The return wire of a contactor's coil has to leave its moulded case. Inside, the winding's end is soldered to this part. Outside, a standard 4.8 x 0.8 mm quick-connect receptacle is pushed on by hand, and it may be pulled off again for service.

The case wall is 2.5 mm thick. The part crosses it in a shallow slot at the joint between the case's two halves: it is laid in from the front, and the front half then closes over it. The receptacle's push and pull must not shift it or load the soldered wire.

Outside the wall there is an opening 12 mm wide and 14.5 mm long, open at its outer end. Inside, 5 mm is free behind the wall and 7 mm to each side of the part's centre line.

The current is about 2.1 A for the moment of closing, then 0.2 A. The cabinet is dry and up to 40 °C. There is one in each of two contactors: 40,000 a year.

Pushing and pulling the receptacle is the real load here, since 2.1 A through the weakest section, (4.8 - 1.4) x 0.8 = 2.7 mm² beside the detent hole, is only 0.8 A/mm². The tab is blanked from 0.8 mm brass, the thickness the receptacle asks for, and tinned for soldering.

- **A shoulder on each face of the wall:** both are 7.8 mm wide and stand 2.8 mm apart, so they straddle the 2.5 mm wall. The outer one takes the push and the inner one the pull, and the soldered wire takes neither.
- **Blade:** 4.8 mm wide, it stands nearly 7 mm out from its shoulder. A 1.4 mm hole, 3.3 mm from the tip, catches the receptacle's detent.
- **Inner end:** the inner shoulder is also the solder tag, so nothing more has to reach into the case.
- **Flat all over:** it drops into the slot without a tool, and the closing half of the case keeps it there.

The part in build123d (millimetres):

```python
"""Coil tab. A blade outside the base's wall, a solder tag inside, and a shoulder on each face of the wall."""

from build123d import *

WALL = 2.5
PLAY = 0.3
BLADE_W, BLADE_T, BLADE_L, DETENT_D, DETENT_L = 4.8, 0.8, 7, 1.4, 3.3  # quick-connect tab 4.8 x 0.8, IEC 61210


def both_ends(xs, y):
    return [(x, s * y) for x in xs for s in (-1, 1)]


def pad(spots, size, start, end, draft=0, r=0, on=Plane.XY, mode=Mode.ADD):
    """Sketches a circle (one size) or a rectangle (two sizes) at each spot, and extrudes it from start to end."""
    with BuildSketch(on.offset(start), mode=Mode.PRIVATE) as outline, Locations(*spots):
        if not isinstance(size, tuple):
            Circle(size / 2)
        elif r:
            RectangleRounded(*size, r)
        else:
            Rectangle(*size)
    extrude(outline.sketch, end - start, taper=draft, mode=mode)


def cut(*sizes, **options):
    pad(*sizes, mode=Mode.SUBTRACT, **options)


with BuildPart() as tab:
    pad([(0, -BLADE_L / 2)], (BLADE_W, BLADE_L + WALL + 4), 0, BLADE_T, r=0.8)
    pad(both_ends([0], (WALL + PLAY) / 2 + 1), (BLADE_W + 3, 2), 0, BLADE_T, r=0.5)
    cut([(0, DETENT_L - BLADE_L - WALL / 2 - 2)], DETENT_D, 0, BLADE_T)

result = tab.part
```
